- Purpose: carries one handle of a bolt cutter, and holds both a jaw tail and the opposite handle's eye.
- Datum: centre of that eye; x forward along the handle, y outward.
- Eye: 6.5 mm thick, radius 7 mm. Jaw tail: 6.5 mm thick, eye radius 5.4 mm, on a 5.4 mm bolt at (0, 18.5).
- The eye's stepped bolt has its axis at (0.52, −0.30): 8.4 mm in diameter through the near side, 5.4 mm through the far side. Its step, 10.3 mm below the head, must seat inside the far side with the head 0.2 mm clear.
- Handle tube: bore 12.88 × 8.11 mm, wide way along y, axis y = 13, mouth x = −38, locked by two dimples 56 mm inside.
- Closing stops at 7° from the middle plane.
- 8.4 kN acts between the bolts, and 400 N along y at x = −216.
- Outdoor use. Yearly need: 50,000.

Eye and jaw tail have the same thickness, so one straight slot takes both. It is 6.7 mm wide and open at the front, with a flat floor 7.4 mm behind the datum, which clears the 7 mm eye. One cut makes it.

The stepped bolt fixes the cheeks. Its step sits 10.3 mm down with the head 0.2 mm clear, so a 6.7 mm slot leaves 3.4 mm for the near cheek. The far cheek matches, for 13.5 mm overall. The near hole is 8.5 mm and the far one 5.5 mm, so the nut clamps only the far cheek against the step and does not pinch the slot.

The body is a 42CrMo4 drop forging, hardened after machining, with a 5 mm web and an 8.5 mm outer rib. Behind it, a 63 mm spigot enters the tube; two milled rails, 12.96 mm over, make the press fit. The spigot's root sees 453 MPa from the 400 N push. A lug milled flat at 7° ends the stroke.

The model, in CadQuery:

```python
"""Female knuckle, drawn upside down: the stepped bolt's head is on the -z side."""

import cadquery as cq
from math import acos, atan2, cos, hypot, radians, sin

SPREAD = 28  # between the jaw bolts
TAIL = 53  # jaw bolt to lever bolt, along the tool
ARM = 18.5  # centre pivot to lever bolt, square to the handle
SHUT = 7
PLAY = 0.1  # in each pivot
LASH = PLAY / 2
THROW, NEW_SETTING = 0.6, 30  # of the eccentric, and its angle on a new tool, from which 0.9 of its 1.2 shift closes the edges
DRAFT = 7  # of all forgings
JAW_T = 6.5
FORK_H, FORK_GAP, WEB_T, RIB_T, KNUCKLE_ROUND = 13.5, JAW_T + 2 * PLAY, 5, 8.5, 1
BOSS_R, CENTRE_R = 6, 7
LEVER_EYE = (0, ARM + LASH)
SEAT = (THROW * cos(radians(NEW_SETTING)), -THROW * sin(radians(NEW_SETTING)) - LASH)  # of the eccentric, in the female fork
HANDLE_Y, SHOULDER_X, COLLAR_FROM, COLLAR_L, COLLAR_RAMP = 13, -38, 0.7, 2.5, 3.5
LUG_X, LUG_R, LUG_STOCK = -26.5, 3.7, 0.6
LUG_Y = (LUG_R - LUG_STOCK + LUG_X * sin(radians(SHUT))) / cos(radians(SHUT))
WEB = [(-7, 17, 2), (-34.5, 17, 2), (-33.5, 9.7, 3), (LUG_X, LUG_Y, LUG_R), (-17, 2.3, -4.5), (-7, 8, 2)]
RIB = [(-34.5, 18, 2.6), (-6, 19, 3)]
FEMALE_BOSS = [(*SEAT, CENTRE_R), (11.7, 10.2, -8), (0, ARM, BOSS_R), (-7, 20.5, 3), (-8.7, 11, 3), (-9.8, 4, -3)]
FEMALE_FLOOR = -7.4  # of the slot that takes both the jaw's tail and the male eye
BOSS_STOCK = 1
BOSS_ROUND = 2
SPIGOT_L, SPIGOT_POINT, SPIGOT_ROOM = 63, 1.5, 0.3  # as forged, it is free of the tube's bore by this room all round
ROOT_X, ROOT_R = 0.45, 1.5  # the tube's mouth seats on the spigot's root fillet
RAIL_T, RAIL_FROM, RAIL_STOCK, RAIL_GRIP = 3, 4.5, 1.1, 0.08  # a rail on each flash line, milled to a press fit in the tube
DIMPLE_X, DIMPLE_R, DIMPLE_DEPTH = 56, 3, 1.3  # two dimples under the grip lock the tube on
LEVER_HOLE = 5.5
TOP_HOLE = 8.5
TUBE_W, TUBE_H, TUBE_R = 15.875, 11.112, 4.5
TUBE_WALL = 1.5
RAILS_W = TUBE_W - 2 * TUBE_WALL + RAIL_GRIP


def tangents(arcs):
    """The straights (start, end) that lead from each arc to the next."""
    for (x0, y0, r0), (x1, y1, r1) in zip(arcs, arcs[1:]):
        out = atan2(y1 - y0, x1 - x0) - acos((r0 - r1) / hypot(x1 - x0, y1 - y0))
        yield (x0 + r0 * cos(out), y0 + r0 * sin(out)), (x1 + r1 * cos(out), y1 + r1 * sin(out))


def outline(arcs):
    """A wire that runs anticlockwise round the arcs, from tangent to tangent."""
    (first, end), *others = tangents(arcs + arcs[:1])
    plan = cq.Workplane("XY").moveTo(*first).lineTo(*end)
    for start, end in others:
        plan = plan.tangentArcPoint(start, relative=False).lineTo(*end)
    return plan.tangentArcPoint(first, relative=False).close()


def forged(plan, thickness, radius=KNUCKLE_ROUND):
    """A plan drafted both ways from the parting plane, with rounded edges."""
    return (
        plan.extrude(thickness / 2, taper=DRAFT)
        .faces(">Z").edges().fillet(radius)
        .mirror("XY", union=True)
    )


def tube_section(x, inset=0):
    """The flat-sided section of tube and collar; inset, that of a bore or the spigot."""
    return (
        cq.Workplane("YZ", origin=(x, 0, 0))
        .rect(TUBE_W - 2 * TUBE_R, TUBE_H - 2 * TUBE_R)
        .offset2D(TUBE_R - inset)
        .val()
    )


def dimples(inset):
    """The two balls that dent the tube's outside or, inset by the wall, its bore."""
    z = TUBE_H / 2 + DIMPLE_R - DIMPLE_DEPTH
    return cq.Workplane("XY").pushPoints([(-DIMPLE_X, 0, z), (-DIMPLE_X, 0, -z)]).sphere(DIMPLE_R + inset)


def spigot():
    """With its collar, rails and the dimples' seats."""
    under, y = TUBE_WALL + SPIGOT_ROOM, RAILS_W / 2 + RAIL_STOCK - RAIL_T / 2
    sections = [(-SPIGOT_L, under + SPIGOT_POINT), (SPIGOT_POINT - SPIGOT_L, under), (ROOT_X, under),
                (COLLAR_FROM, 0), (COLLAR_L, 0), (COLLAR_L + COLLAR_RAMP, COLLAR_RAMP)]
    rail = [(-RAIL_FROM - RAIL_T / 2, y), (10 - SPIGOT_L, y), (4 - SPIGOT_L, y - 2)]  # it ends in a lead-in
    rails = outline([(x, y, RAIL_T / 2) for x, y in rail] + [(x, -y, RAIL_T / 2) for x, y in rail[::-1]])
    body = cq.Solid.makeLoft([tube_section(x, inset) for x, inset in sections], True)
    return (
        cq.Workplane(obj=body)
        .edges().filter(lambda e: abs(e.Center().x - ROOT_X) < 0.01).fillet(ROOT_R)
        .union(forged(rails, RAIL_T))
        .cut(dimples(TUBE_WALL))
    )


def knuckle_forging(head):
    """Spigot, web with its stop lug, and outer rib, behind the given head."""
    return (
        spigot().translate((SHOULDER_X, HANDLE_Y, 0))
        .union(forged(outline(WEB), WEB_T))
        .union(forged(outline(RIB), RIB_T))
        .union(head)
    )


def milled_off():
    """The stock on the stop lug, whose flat lies in the tool's middle plane, and on both rails."""
    lug = (
        cq.Workplane("XY")
        .box(2 * LUG_R, LUG_R, FORK_H)
        .translate((LUG_X, -LUG_R / 2, 0))
        .rotate((0, 0, 0), (0, 0, 1), SHUT)
    )
    rails = (
        cq.Workplane("XY")
        .pushPoints([(SHOULDER_X - RAIL_FROM - SPIGOT_L / 2, HANDLE_Y + side * (RAILS_W + RAIL_T) / 2) for side in (1, -1)])
        .box(SPIGOT_L, RAIL_T, FORK_H)
    )
    return lug.union(rails)


slot = (
    cq.Workplane("XY", origin=(FEMALE_FLOOR, 0, 0))
    .box(2 * ARM, 4 * ARM, FORK_GAP, centered=(False, True, True))
)
holes = cq.Workplane("XY").pushPoints([LEVER_EYE, SEAT]).circle(LEVER_HOLE / 2).extrude(FORK_H, both=True)
top_hole = cq.Workplane("XY").moveTo(*SEAT).circle(TOP_HOLE / 2).extrude(-FORK_H)

knuckle = (
    knuckle_forging(forged(outline(FEMALE_BOSS), FORK_H + 2 * BOSS_STOCK, BOSS_ROUND))
    .cut(milled_off())
    .intersect(cq.Workplane("XY").box(4 * TAIL, 2 * SPREAD, FORK_H))
    .cut(slot)
    .cut(holes)
    .cut(top_hole)
)

result = knuckle
```
